- Two links of a stretcher's folding frame cross at mid-length. This piece is fixed in one and carries the other.
- Fixed link: 20 mm square steel tube, 2.5 mm wall, with a 12.1 mm hole right through; it is part of a welded frame. Datum: its inner face.
- Turning link: a bronze bush, 12 mm bore and 22 mm long, whose 20 mm flange starts 22 mm from the datum. At the flange the bore has a 0.8 mm chamfer.
- Outer end: closed by a 20 mm washer under an M8 screw.
- Up to 0.7 degrees of tilt from welding must not bind the pivot.
- Radial load: 2,500 N in the middle of the bush.
- Inward of the datum, keep within 3 mm: a box hangs there on some frames.
- Outdoors, wet and muddy, greased.
- Yearly need: 240.

A pin through both walls of the tube is held at two places, 17.5 mm between centres, so the welds don't carry the bending alone. It is turned from S355, which welds to the link without trouble.

The shank is 12 mm and stands 2 mm out of the inner face, which gives the weld an edge to run round. A collar, 20 mm wide and 2 mm thick, seats on the outer face. It sets the depth and gives the bush flange a face of its own size to run on.

The journal is 11.7 x 22.3 mm: 0.3 mm of play for the tilt, and 0.3 mm of end play under the washer. Bending at the collar is 2,500 N x 11 mm / 157 mm³ = 175 MPa, half the yield. The root has a 0.6 mm blend, and the M8 hole ends before it. The pin bends most in the tube's outer wall, where the shank is held: 2,500 N x 14.25 mm / 170 mm³ = 210 MPa, three fifths of the yield.

CAD program (FreeCAD, mm):

```python
"""Pivot pin. z = 0 is its inner end, 2 mm inward of the fixed link's inner face; Z points outward."""

import math
import FreeCAD as App
import Part
from FreeCAD import Vector

LONG_TUBE = (20, 2.5, 3)
LAYER = LONG_TUBE[0]
COLLAR = 2
BUSH_FLANGE = 1
PIVOT_D, PIVOT_PLAY, END_PLAY, ROOT_BLEND = 12, 0.3, 0.3, 0.6  # the play takes 0.7 degrees of weld pull
BUSH_FLANGE_D = 20
BUSH_L = LAYER + 2 * BUSH_FLANGE
JOURNAL = (PIVOT_D - PIVOT_PLAY, BUSH_L + END_PLAY)
PIN_PROUD = 2
PITCH = {3: 0.5, 4: 0.7, 5: 0.8, 6: 1, 8: 1.25}
PIVOT_THREAD = (8, 13)


def stepped(*steps, edge=0.5):
    """The (radius, z) line of a turned surface from its (diameter, length) steps, with a lead-in on every edge."""
    line, z = [], 0
    for k, (d, length) in enumerate(steps):
        for near, end, inward in ((k - 1, z, 1), (k + 1, z + length, -1)):
            proud = (d - steps[near][0]) / 2 if 0 <= near < len(steps) else 4 * edge
            lead = round(min(edge, proud / 4, length / 4), 1) if proud > 1 else 0
            corner = [(d / 2 - lead, end), (d / 2, end + inward * lead)] if lead else [(d / 2, end)]
            line += corner[::inward]
        z += length
    return line


def half_section(outside, inside=None):
    inside = inside or [(0, outside[0][1]), (0, outside[-1][1])]
    points = [Vector(r, 0, z) for r, z in [*outside, *inside[::-1]]]
    return Part.Face(Part.makePolygon(points + points[:1]))


def blended(line, d):
    """A turned line whose journal of that diameter runs into its collar with a blend."""
    k = [2 * r for r, _ in line].index(d)
    r, z = line[k]
    return [*line[:k], (r + ROOT_BLEND, z), (r, z + ROOT_BLEND), *line[k + 1:]]


def drill_depth(thread):
    return thread[1] + 3 * PITCH[thread[0]]


def blind_thread(thread):
    """A tapped hole that goes down from z = 0, with the rest of its core hole and the drill's point."""
    size, depth = thread
    core, floor = (size - PITCH[size]) / 2, drill_depth(thread)
    section = half_section([(0, -floor - core * math.tan(math.radians(20))), (core, -floor), (core, -depth), (size / 2, -depth), (size / 2, 0)], [(0, 0)])
    return section.revolve(Vector(0, 0, 0), Vector(0, 0, 1), 360)


PIVOT_PIN = blended(stepped((PIVOT_D, PIN_PROUD + LAYER), (BUSH_FLANGE_D, COLLAR), JOURNAL), JOURNAL[0])

pin = half_section(PIVOT_PIN).revolve(Vector(0, 0, 0), Vector(0, 0, 1), 360)
pin = pin.cut(blind_thread(PIVOT_THREAD).translated(Vector(0, 0, PIVOT_PIN[-1][1])))

result = pin
Part.show(result)
```
